On a toy robot that kneels, this shell covers the outer side of the left thigh and the drive inside it.

Datum: the leg's middle seam; x backward, y up from the floor, depth outward.
- Shin below: its top edge is 30.4 high at the front, dips to 19.2 between x = -8 and 5, and rises to 29.4 behind. These are heights at the seam; outward, the edge falls by 2.5 degrees. Hairline joint.
- Drive: its case has two ears, 1.5 mm thick, lying on the seam at depth 0 to 1.5. Holes: 4.45 mm at (-8, 36.4), 2.5 mm at (13, 34). The ears must be gripped, as they locate the thigh.
- Drive's furthest points: depth 11.0 at (3.5, 22.5); the motor, 10.6 over x = -24.4 to -5.8, y = 17.6 to 27.4, and rounded from there down to 4.6 at y = 14.8 and 30.3.
- Inner shell: a screw 2 x 6 with a 1.6 mm floor at the first ear, a hole at the second, 2.6 mm at the seam and 2.45 mm at its floor, 7 mm deep.
- The torso's arch passes 48.8 high over the seam and rises outward.
- The 165 g robot may fall on it from 850 mm.
- 200,000 a year.

A fall on the side brings 0.165 x 9.81 x 0.85 = 1.4 J onto this shell, so it is domed and made of ABS, 1.5 mm thick. The dome rises to 14.6 mm from the seam. Inside, that leaves about 2 mm over the drive's highest bearing. The motor's tail is closer: the front of the lower edge clears it by only 0.1 to 0.2 mm, so that a hard blow there lands on the motor's can.

Two posts do the fixing. At the first ear a 4.2 mm boss reaches into the hole and ends 0.15 mm short of the seam, and a 5.2 mm shoulder bears on the ear's face at depth 1.5. At the second, a post ends at the same depth and goes on as a 2.4 mm dowel, through the ear and 2.5 mm into the inner shell. One screw then clamps shell, ear and shell, and the dowel stops them from turning. The boss is short for the ear's sake: if it ended level with the ear's inner face, and the ear were moulded only 0.05 mm thin, the screw would draw the inner shell onto the boss and the ear would stay loose. With the gap, the screw grips any ear over 1.35 mm thick, as the shells' walls bend by the little that a thin ear lacks.

The lower edge follows the shin's curve and slopes by 2.5 degrees, so that the mould's halves can shut along it without scraping. Three small studs sit on the upper front edge. Nothing needs a slide.

The part in FreeCAD (millimetres):

```python
"""Left thigh outer."""

import math
import FreeCAD as App
import Part
from FreeCAD import Vector

WALL = 1.5
SCREW_D = 2
PILOT_D, BOSS_D = 1.6, 4.2
THIGH = [(0, 6), (17, 8), (27.5, 15), (28, 24), (23, 32.5), (15, 39.5), (4, 44.2), (-9, 45.6), (-20, 43.2), (-28.8, 37.6), (-34.4, 30.5), (-36.4, 22), (-32, 12), (-17, 6.5)]
THIGH_CHEEK = [(0, 9), (15, 10.5), (25, 16), (26, 23), (21.6, 30.4), (13.5, 35.8), (3, 39.6), (-8, 40.6), (-17.5, 38.8), (-25, 34.6), (-29.8, 29), (-31.4, 22), (-27.5, 14), (-15, 9.5)]
THIGH_SIDE = [(-1, 12), (11, 13), (19.5, 16.5), (20.4, 22), (16.4, 26.8), (9, 30), (1.5, 32), (-6.5, 32.5), (-13.5, 31.6), (-20, 29.4), (-23.8, 26), (-24.6, 21.5), (-21.5, 16), (-12, 12.5)]
KNEE_SEAM = [(-45, 30.4), (-27, 30.4, 16), (-8, 19.2, 12), (5, 19.2, 14), (24, 29.4, 5), (45, 29.4)]
KNEE_DRAFT = 2.5  # the halves of the mould shut on this seam
THIGH_RIBS = [(-30.4, 33.6), (-26.2, 37.8), (-20.6, 41.3)]
THIGH_SCREW = (-8, 36.4)
THIGH_DOWEL = (13, 34)
EAR_T, DOWEL_D = 1.5, 2.4  # the gear case's ears are clamped between the halves
BOSS_SHORT = 0.15  # the screw's boss ends this far from the seam, so that a thin ear is gripped too


def tan(degrees):
    return math.tan(math.radians(degrees))


def outline(corners, z=0, inset=0):
    """A closed wire through corners (x, y, radius), counter-clockwise, drawn in by inset."""
    spots = [Vector(p[0], p[1], z) for p in corners]
    ends = []
    for k, spot in enumerate(spots):
        come = (spot - spots[k - 1]).normalize()
        go = (spots[(k + 1) % len(spots)] - spot).normalize()
        turn = math.atan2(come.cross(go).z, come.dot(go))
        inward = Vector(-come.y - go.y, come.x + go.x, 0).normalize()
        corner = spot + inward * (inset / math.cos(turn / 2))
        radius = corners[k][2] if len(corners[k]) > 2 else 0
        radius = radius and max(radius - inset * math.copysign(1, turn), 0.15)
        run = radius * abs(math.tan(turn / 2))
        middle = corner + inward * math.copysign(radius / math.cos(turn / 2) - radius, turn)
        ends.append((corner - come * run, middle, corner + go * run, radius))
    edges = []
    for (a, middle, b, radius), after in zip(ends, ends[1:] + ends[:1]):
        if radius:
            edges.append(Part.Arc(a, middle, b).toShape())
        edges.append(Part.LineSegment(b, after[0]).toShape())
    return Part.Wire(edges)


def drafted(corners, root, tip, draft, inset=0):
    """An outline drawn from z = root to tip, narrowing by the draft."""
    levels = [(root, inset), (tip, inset + abs(tip - root) * tan(draft))]
    return Part.makeLoft([outline(corners, z, by) for z, by in levels], True, True)


def turned(*rings, at=(0, 0)):
    """A round solid about an upright axis, through rings (z, diameter)."""
    rim = [Vector(0, 0, rings[0][0]), *[Vector(d / 2, 0, z) for z, d in rings], Vector(0, 0, rings[-1][0])]
    face = Part.Face(Part.makePolygon(rim + rim[:1]))
    solid = face.revolve(Vector(0, 0, 0), Vector(0, 0, 1), 360)
    solid.rotate(Vector(0, 0, 0), Vector(0, 0, 1), 50)
    solid.translate(Vector(at[0], at[1], 0))
    return solid


def post(at, d, tip, root, draft=0.6):
    """A round post, or a core pin, of diameter d at its tip, which widens toward its root."""
    return turned((tip, d), (root, d + 2 * abs(root - tip) * tan(draft)), at=at)


def above(z=0):
    return Part.makeBox(400, 400, 200, Vector(-200, -200, z))


def eased(rows):
    """Rows of numbers as the cage of a cubic curve: the curve's own rows, four to each step."""
    for _ in range(2):
        kept = [rows[0], *[[(a + 6 * b + c) / 8 for a, b, c in zip(*three)] for three in zip(rows, rows[1:], rows[2:])], rows[-1]]
        between = [[(a + b) / 2 for a, b in zip(*two)] for two in zip(rows, rows[1:])]
        rows = [row for pair in zip(kept, between) for row in pair] + [kept[-1]]
    return rows


def pillow(contours, wall=0):
    """Half a sculpted body on z = 0, lofted upward through a cage of closed contours (z, points), less a wall all round.
    The first contour is the rim; the body reaches a little below it."""
    (_, rim), (z1, second) = contours[:2]
    under = [(2 * p[0] - q[0], 2 * p[1] - q[1]) for p, q in zip(rim, second)]
    rows = eased([[z, *[v for p in points for v in p]] for z, points in [(-z1, under), *contours]])[2:]
    net = [[Vector(x, y, row[0]) for x, y in zip(row[1::2], row[2::2])] for row in rows]
    wires, count = [], len(rim)
    for k, ring in enumerate(net):
        low, high = net[max(k - 1, 0)], net[min(k + 1, len(net) - 1)]
        normals = [(ring[(j + 1) % count] - ring[j - 1]).cross(high[j] - low[j]).normalize() for j in range(count)]
        drop = wall * sum(n.z for n in normals) / count
        poles = [p - Vector(0, 0, drop) - Vector(n.x, n.y, 0) * ((wall - drop * n.z) / max(1 - n.z ** 2, 0.15)) for p, n in zip(ring, normals)]
        curve = Part.BSplineCurve()
        curve.buildFromPolesMultsKnots(poles, [1] * (count + 1), [float(j) for j in range(count + 1)], True, 3)
        wires.append(Part.Wire([curve.toShape()]))
    return Part.makeLoft(wires, True, False, False, 8)


def drawn_in(points, by):
    """A cage's contour, drawn in all round."""
    out = []
    for k, (x, y) in enumerate(points):
        way = (Vector(*points[(k + 1) % len(points)], 0) - Vector(*points[k - 1], 0)).normalize()
        out.append((x - way.y * by, y + way.x * by))
    return out


def boss(at, tip, root=40, d=BOSS_D):
    return post(at, d, tip, root)


def pilot(at, mouth, deep):
    """The cored hole that a tapping screw cuts its thread in, with a lead-in."""
    return turned((mouth - 1, SCREW_D + 0.2), (mouth, SCREW_D + 0.2), (mouth + 0.3, PILOT_D), (mouth + deep, PILOT_D - deep * 0.018), at=at)


def bulge(points, centre, z, top):
    """The contours of a gently domed side, from its edge at z to its top."""
    return [(top - (top - z) * share ** 2, [(centre[0] + (x - centre[0]) * share, centre[1] + (y - centre[1]) * share) for x, y in points]) for share in (1, 0.6, 0.3, 0.1)]


def thigh_skin(wall=0):
    rise = [(z, drawn_in(THIGH, by)) for z, by in ((0, 0), (2, 0.06), (4.5, 0.6))]
    return pillow(rise + [(9.2, THIGH_CHEEK), *bulge(THIGH_SIDE, (-3, 21), 13, 14.6)], wall)


def under_knee():
    return drafted([(-45, -9), (45, -9), *KNEE_SEAM[::-1]], -2, 17, KNEE_DRAFT, -0.18)


def leg_posts(screw, dowel):
    """The two posts of a leg's half between which the gear case's ears are clamped."""
    return [boss(screw, BOSS_SHORT, 20), boss(screw, EAR_T, 20, 5.2), post(dowel, 3.4, EAR_T, 20)]


def leg_dowel(at):
    return turned((EAR_T, DOWEL_D), (-2.2, DOWEL_D), (-2.5, DOWEL_D - 0.6), at=at)


def make_left_thigh_outer():
    thigh = thigh_skin().common(above())
    thigh = thigh.fuse([turned((0, 2.6), (2.2, 2.5), (3.1, 1.2), at=at) for at in THIGH_RIBS]).removeSplitter()
    hollow = thigh_skin(WALL).cut(leg_posts(THIGH_SCREW, THIGH_DOWEL))
    thigh = thigh.cut(hollow)
    thigh = thigh.fuse(leg_dowel(THIGH_DOWEL)).removeSplitter()
    thigh = thigh.cut([under_knee(), pilot(THIGH_SCREW, BOSS_SHORT, 8.6 - BOSS_SHORT)])
    return thigh.removeSplitter()


result = make_left_thigh_outer()
Part.show(result)
```
